Each row of two AA cells in a robot's battery bay needs one springy contact at its minus end. With 30,000 robots a year that makes 60,000.

- It stands on a flat nickel-plated brass plate and must stay fixed to it.
- From that plate to the cell there are 4.5 mm with the longest cells and 7.1 mm with the shortest.
- Ribs beside it leave a 7.4 mm wide gap.
- It should press with at least 2 N, so that bumps do not break the circuit, and with no more than 8 N, so that cells go in by thumb.
- Current: 0.25 to 0.5 A in use, 2 A for a moment.
- Dry indoor use, frequent cell changes.

A plain compression coil covers this range in little width. Wire of 0.5 mm at a mean diameter of 5 mm is 5.5 mm across, inside the 7.4 gap.

Three open turns give 79,000 × 0.5⁴ / (8 × 5³ × 3) = 1.6 N/mm. The free height is 8.5 mm, so the shortest cells are pressed with 2.3 N and the longest with 6.6 N. The latter puts about 770 MPa in the wire, well within spring steel. Solid height is about 3 mm, so it never binds at 4.5.

The open turns have a pitch of 2.3 mm. A nearly closed turn at each end, at 0.55, gives a flat foot to solder and a flat ring against the cell.

Steel conducts less well than brass: the coil has about 0.07 ohm, which loses 0.04 V at 0.5 A. Nickel plating keeps rust off and lets the solder take.

The model, in CadQuery:

```python
"""Contact coil."""

import cadquery as cq

COIL_WIRE, COIL_R, COIL_PITCH, COIL_TURNS, COIL_END_PITCH = 0.5, 2.5, 2.3, 3, 0.55
COIL_RUNS = [(1, COIL_END_PITCH), (COIL_TURNS, COIL_PITCH), (1, COIL_END_PITCH)]


def make_contact_coil():
    """Open turns between two closed ones, standing on z = 0."""
    z = COIL_WIRE / 2
    edges = []
    for turns, pitch in COIL_RUNS:
        helix = cq.Wire.makeHelix(pitch, turns * pitch, COIL_R, center=cq.Vector(0, 0, z))
        edges += helix.Edges()
        z += turns * pitch
    wire = cq.Wire.assembleEdges(edges)
    start = cq.Plane(
        origin=edges[0].startPoint(), xDir=(1, 0, 0), normal=edges[0].tangentAt(0)
    )
    return (
        cq.Workplane(start)
        .circle(COIL_WIRE / 2)
        .sweep(wire, isFrenet=True, transition="transformed")
    )


result = make_contact_coil()
```
